A portable machine of 16.4 kg is lifted by two handles, one at each end of its base plate.

- The plate is 12 mm thick and open from below. Each handle stands on its top, over two 5.5 mm holes 84 mm apart, with a steel washer 12 mm across and 1 mm thick under each foot.
- The plate's edge runs 6.5 mm outside the line of the holes. Between them it has a notch 70 mm long and 42 mm deep for the hand.
- Fingers must close round the grip outside the plate's edge.
- One handle must bear the whole weight, 161 N, if the other slips from a hand.
- Shipyard use: spatter, grinding dust, damp.
- 6,000 a year.

The grip has to stand outside the plate while its feet stand on it, so the handle is cranked. One 8 mm bar of 304 stainless, bent on a 12 mm centreline radius, needs no welds and no coating that spatter could burn.

The legs rise 33 mm, then lean out at 68° for 35 mm. That puts the bar 22 mm clear of the plate's edge and 42 mm above its feet. Each end is tapped M5, 9 mm deep, for a screw from under the plate.

The tapped foot is the weakest section. If the machine swings down on one handle, the 161 N can pull 56 mm from its feet, and each leg bends with 161 × 56 / 2 = 4,508 N mm. Over 42.6 mm³ that is 106 MPa, about half the steel's yield.

The hole spacing leaves 76 mm between the legs, 60 mm of it straight. That suits three fingers; a full hand is too wide for it.

CAD program (CadQuery, mm):

```python
"""Handle."""

import math
import cadquery as cq

PITCH = {2: 0.4, 2.5: 0.45, 3: 0.5, 4: 0.7, 5: 0.8, 6: 1}
HANDLE_SPAN = 84
HANDLE_D = 8
HANDLE_RISE = 33
HANDLE_CRANK = 68
HANDLE_ARM = 35
HANDLE_R = 12
HOLE_D = 5
HOLE_DEPTH = 9


def sin(angle):
    return math.sin(math.radians(angle))


def cos(angle):
    return math.cos(math.radians(angle))


HANDLE_FEET = [(0, side * HANDLE_SPAN / 2) for side in (-1, 1)]


def make_handle():
    out, high, half = HANDLE_ARM * sin(HANDLE_CRANK), HANDLE_RISE + HANDLE_ARM * cos(HANDLE_CRANK), HANDLE_SPAN / 2
    corners = [cq.Vector(*p) for p in ((0, -half, 0), (0, -half, HANDLE_RISE), (out, -half, high), (out, half, high), (0, half, HANDLE_RISE), (0, half, 0))]

    edges = []
    here = corners[0]
    for before, corner, after in zip(corners, corners[1:], corners[2:]):
        way_in, way_out = (corner - before).normalized(), (after - corner).normalized()
        leg = HANDLE_R * math.tan(way_in.getAngle(way_out) / 2)
        bend = corner - way_in * leg
        edges.append(cq.Edge.makeLine(here, bend))
        here = corner + way_out * leg
        edges.append(cq.Edge.makeTangentArc(bend, way_in, here))
    edges.append(cq.Edge.makeLine(here, corners[-1]))
    path = cq.Workplane(obj=cq.Wire.assembleEdges(edges))

    handle = cq.Workplane("XY").center(*HANDLE_FEET[0]).circle(HANDLE_D / 2).sweep(path)

    # tapped holes, each with its core drilled deeper than the thread
    pitch = PITCH[HOLE_D]
    threads = cq.Workplane("XY").pushPoints(HANDLE_FEET).circle(HOLE_D / 2).extrude(HOLE_DEPTH)
    cores = cq.Workplane("XY").pushPoints(HANDLE_FEET).circle((HOLE_D - pitch) / 2).extrude(HOLE_DEPTH + 3 * pitch)
    return handle.cut(threads).cut(cores)


result = make_handle()
```
